In a spin coater, the spindle's fixed neck comes up through the floor of a polypropylene bowl. This part lines that opening and keeps liquid on the floor from running down into the motor. The deck's top face is z = 0, on the spindle axis.

- Bowl: 60 mm bore from z 1 to 15.5, with a flat crown 74 mm across round its top. The floor falls outward from there to z 13. The joint must be liquid-tight.
- Deck: 1.5 mm sheet with a 60.4 mm hole, in which this part centres the bowl. The motor plate lies directly under it.
- Neck: 40 mm across. Bowl and deck are lowered over it together, by hand.
- V-ring: stretched on the neck, 50 mm outside; its lip presses down on this part at z 20.

There is no load beyond the lip and handling. Photoresist and isopropanol, 10 to 40 °C. Yearly: 300.

Liquid has to be kept from the neck's opening, so I raise its edge into a short standpipe. The top stands 4.5 mm above the bowl's crown and 7 mm above the floor at the wall, and gives the V-ring's lip a flat face to seal on.

The part is turned from polypropylene rod. It stands both liquids and can be welded to the bowl, which makes the joint tight. A 68 mm flange laps the crown by 4 mm and leaves 3 mm of flat outside it for the weld.

The 59.9 mm spigot runs through the bowl and 1 mm into the deck's hole, with 0.25 mm of play all round. It stops 0.5 mm above the motor plate, so the bowl never rests on it.

The bore is 43 mm and clears the neck by 1.5 mm. Over its lowest 5 mm it widens to 47 mm, which helps it find the neck as the housing comes down.

The model, in FreeCAD:

```python
"""Bowl boss. An open standpipe round the spindle's neck, whose V-ring seals on its top.

Here z = 0 is the flange's underside, which lies on the bowl's crown, 15.5 mm above the deck's top face.
"""

import math

import FreeCAD as App
import Part
from FreeCAD import Vector

EDGE = 0.5  # edge break and lead-in
BOSS_SPIGOT, BOSS_SPIGOT_L, BOSS_D, BOSS_H, BOSS_BORE = 60, 16.5, 68, 4.5, 43
BOSS_PLAY, BOSS_R = 0.1, 1.5
BOSS_LEAD_D, BOSS_LEAD_L = 47, 5  # finds the neck


def point(d, z):
    """The point of the half section at diameter d and height z."""
    return Vector(d / 2, 0, z)


spigot = BOSS_SPIGOT - BOSS_PLAY
outline = Part.makePolygon([
    point(BOSS_D - 2 * BOSS_R, BOSS_H),
    point(BOSS_BORE, BOSS_H),
    point(BOSS_BORE, BOSS_LEAD_L - BOSS_SPIGOT_L),
    point(BOSS_LEAD_D, -BOSS_SPIGOT_L),
    point(spigot - 2 * EDGE, -BOSS_SPIGOT_L),
    point(spigot, EDGE - BOSS_SPIGOT_L),
    point(spigot, 0),
    point(BOSS_D, 0),
    point(BOSS_D, BOSS_H - BOSS_R),
])
inset = BOSS_R * (1 - math.sqrt(0.5))
rounding = Part.Arc(
    point(BOSS_D, BOSS_H - BOSS_R),
    point(BOSS_D - 2 * inset, BOSS_H - inset),
    point(BOSS_D - 2 * BOSS_R, BOSS_H),
)
half_section = Part.Face(Part.Wire(outline.Edges + [rounding.toShape()]))

result = half_section.revolve(Vector(0, 0, 0), Vector(0, 0, 1), 360)
Part.show(result)
```
